A tracked crawler needs a wheel that drives two parallel chains from one reducer. Requirements, measured along the axis from the middle plane between the chains:

- Chains: C2040, pitch 25.4 mm, roller 7.92, inner width 7.95, centred at ±23.3, with their rollers side by side. 14 teeth.
- Reducer output face at -14, with eight M8 threads on a 42 circle. The reducer's fixed body, 86 across, ends at -17 and continues away from the wheel.
- A stub axle with a 20 mm pilot and a 58 mm flange sits on the wheel's other side, held by the same eight screws. Its pilot passes through the wheel into the output.
- Shoe backs pass 64.7 from the axis.
- Peak torque 200 N m; wet, salty surroundings.
- Four pieces a year.

The output face lies between the two chain planes, so a flat wheel cannot reach both. I make a cup: a 6 mm web on the output, and a sleeve with a toothed rim at each end.

The sleeve's bore of 89 mm clears the reducer's body by 1.5 mm all round and lets one rim reach back over it. Its wall is 3 mm. If all 200 N m passed through it, the shear would be 200,000 / (2π × 46² × 3) = 5 MPa.

Each rim is 7.2 mm wide and runs in the 7.95 mm chain with 0.75 mm of play. The tips, at a radius of 60.5 mm, stay 4.2 mm under the shoe backs. Each M8 takes 200 / 0.021 / 8 = 1.2 kN.

Stainless 304 needs no coating that the rollers would wear through. The cup is turned, then the teeth are milled from each side, in line on both rims.

The part in CadQuery (millimetres):

```python
"""Drive sprocket."""

from math import cos, pi, radians, sin
import cadquery as cq

CLEAR = {3: 3.4, 4: 4.5, 5: 5.5, 6: 6.6, 8: 9.0, 10: 11.0}
LEAD_IN = 0.5
PITCH = 25.4
TEETH = 14
TAB_X = 12.7
PITCH_R = PITCH / 2 / sin(pi / TEETH)
TIP_R, RIM_W, GAP_R, FLANK = 60.5, 7.2, 4.1, 25
CHAIN_SCREW_X = 36
CHAIN_X = CHAIN_SCREW_X - TAB_X
RIM_IN, RIM_OUT = CHAIN_X - RIM_W / 2, CHAIN_X + RIM_W / 2
BAR_IN = 50
RED_BODY = 86
RED_L = 36
OUT_PCD = 42
OUT_SCREWS = 8
OUT_PILOT = 20
WEB_U = RED_L - BAR_IN
WEB_T = 6


def polar(radius, angle):
    return radius * cos(radians(angle)), radius * sin(radians(angle))


def tooth_gaps():
    """Roller seats with straight flanks, through both rims."""
    x, y = polar(GAP_R, 90 + FLANK)
    dx, dy = polar(12, FLANK)
    gap = (
        cq.Workplane("XY")
        .moveTo(x + dx, -y - dy)
        .lineTo(x, -y)
        .threePointArc((-GAP_R, 0), (x, y))
        .lineTo(x + dx, y + dy)
        .close()
        .extrude(RIM_OUT, both=True)
        .val()
    )
    return cq.Workplane("XY").polarArray(PITCH_R, 0, 360, TEETH).eachpoint(lambda loc: gap.moved(loc))


def twin_rims(waist):
    return [(TIP_R, -RIM_OUT), (TIP_R, -RIM_IN), (waist, -RIM_IN), (waist, RIM_IN), (TIP_R, RIM_IN), (TIP_R, RIM_OUT)]


CUP_R = RED_BODY / 2 + 1.5
DRIVE_SPROCKET = [(OUT_PILOT / 2, WEB_U), (CUP_R, WEB_U), (CUP_R, -RIM_OUT), *twin_rims(CUP_R + 3),
                  (CUP_R, RIM_OUT), (CUP_R, WEB_U + WEB_T), (OUT_PILOT / 2, WEB_U + WEB_T)]  # cupped over the reducer

screw_holes = (
    cq.Workplane("XY", origin=(0, 0, WEB_U))
    .polarArray(OUT_PCD / 2, 0, 360, OUT_SCREWS)
    .circle(CLEAR[8] / 2)
    .extrude(WEB_T)
)

sprocket = (
    cq.Workplane("XZ")
    .polyline(DRIVE_SPROCKET)
    .close()
    .revolve(360, (0, 0, 0), (0, 1, 0))
    # rim tips
    .edges(cq.selectors.RadiusNthSelector(-1))
    .chamfer(1)
    # pilot bore
    .edges(cq.selectors.RadiusNthSelector(0))
    .chamfer(LEAD_IN)
    # cup mouths
    .faces("<Z or >Z")
    .edges(cq.selectors.RadiusNthSelector(0))
    .chamfer(LEAD_IN)
    .cut(tooth_gaps())
    .cut(screw_holes)
)

result = sprocket
```
